A steel angle links the front and rear lift cranks on each side of a mower. It needs a second side plate to become a channel, open below. 600 a year.

Datum: the middle of the line between the two crank pins, which are 10 mm in diameter and 454 mm apart. The angle is 2.5 mm thick and 20 mm wide on top. The underside of its top is 15.5 mm above the pin line, and its own side reaches 12 mm below it. Each crank turns on a bush 14.4 mm long between the two sides, and its arm leaves downward.

An actuator's bracket stands on the top. At stall it pushes 3.5 kN along the channel, half to each pin, and bends the finished channel with 126 N m beside the bracket. The channel works outdoors.

The plate closes the channel, so it shares the bending and supports each pin's free end. It is a flat strip of 2.5 mm S235, laser cut and welded under the free edge of the angle's top. With 2.5 mm on both sides of a 20 mm channel, 15 mm stays open for the 14.4 mm bush.

It reaches from the top's underside to 12 mm below the pins, as deep as the angle's side, so both sides bend alike. The finished channel has a modulus of about 950 mm³ at its lower edge, and 126 N m gives 132 MPa there.

The strip is 480 mm long and ends 13 mm beyond each pin, with lower corners of 11 mm radius. Its holes are 10.2 mm. Each pin passes half of its 1,750 N to this side, 35 MPa on the hole's edge.

The part in build123d (millimetres):

```python
"""Tie cheek."""

from math import acos, dist, tan
from build123d import *

PIVOT_Y = (-220, 234)
TIE_T = 2.5
TIE_UP = 18
TIE_DOWN = 12
TIE_OVER = 13
TIE_HALF, TIE_R, TIE_HOLE = (PIVOT_Y[1] - PIVOT_Y[0]) / 2, 11, 10.2


def corners(points):
    """Points (u, v), (u, v, "C", chamfer) or (u, v, "R", radius) as a path of (point, radius of the arc that ends there; + turns left)."""
    path = []
    for k, (u, v, *kind) in enumerate(points):
        if not kind:
            path.append(((u, v), 0))
            continue
        here = Vector(u, v)
        a, b = [(Vector(*points[n][:2]) - here).normalized() for n in (k - 1, (k + 1) % len(points))]
        back = kind[1] if kind[0] == "C" else kind[1] / tan(acos(a.dot(b)) / 2)
        radius = 0 if kind[0] == "C" else kind[1] * (1 if b.cross(a).Z > 0 else -1)
        path += [(tuple(here + a * back)[:2], 0), (tuple(here + b * back)[:2], radius)]
    return path


def outline(points):
    """The sketch inside such points."""
    path = corners(points)
    if sum(a[0] * b[1] - a[1] * b[0] for (a, _), (b, _) in zip(path, path[1:] + path[:1])) < 0:
        path = corners(points[::-1])
    with BuildSketch() as sketch:
        with BuildLine():
            for (a, _), (b, radius) in zip(path, path[1:] + path[:1]):
                if dist(a, b) > 1e-6:
                    RadiusArc(a, b, -radius) if radius else Line(a, b)
        make_face()
    return sketch.sketch


def holes(d, points, plane=Plane.XY, reach=1000):
    """Through holes square to a plane."""
    add([Solid.make_cylinder(d / 2, 2 * reach, Plane(plane.from_local_coords((*point, -reach)), z_dir=plane.z_dir)) for point in points], mode=Mode.SUBTRACT)


def prism(sketch, plane, start, end, mode=Mode.ADD):
    """A sketch on a plane, extruded from start to end along the plane's normal."""
    extrude(plane.offset(start) * sketch, end - start, dir=plane.z_dir, mode=mode)


def tie_side(top):
    """The plate's outline, x along the channel and y up, about the middle between its pins."""
    end = TIE_HALF + TIE_OVER
    return outline([(-end, top), (-end, -TIE_DOWN, "R", TIE_R), (end, -TIE_DOWN, "R", TIE_R), (end, top)])


with BuildPart() as part:
    prism(tie_side(TIE_UP - TIE_T), Plane.XY, 0, TIE_T)
    holes(TIE_HOLE, [(s * TIE_HALF, 0) for s in (1, -1)])

result = part.part
```
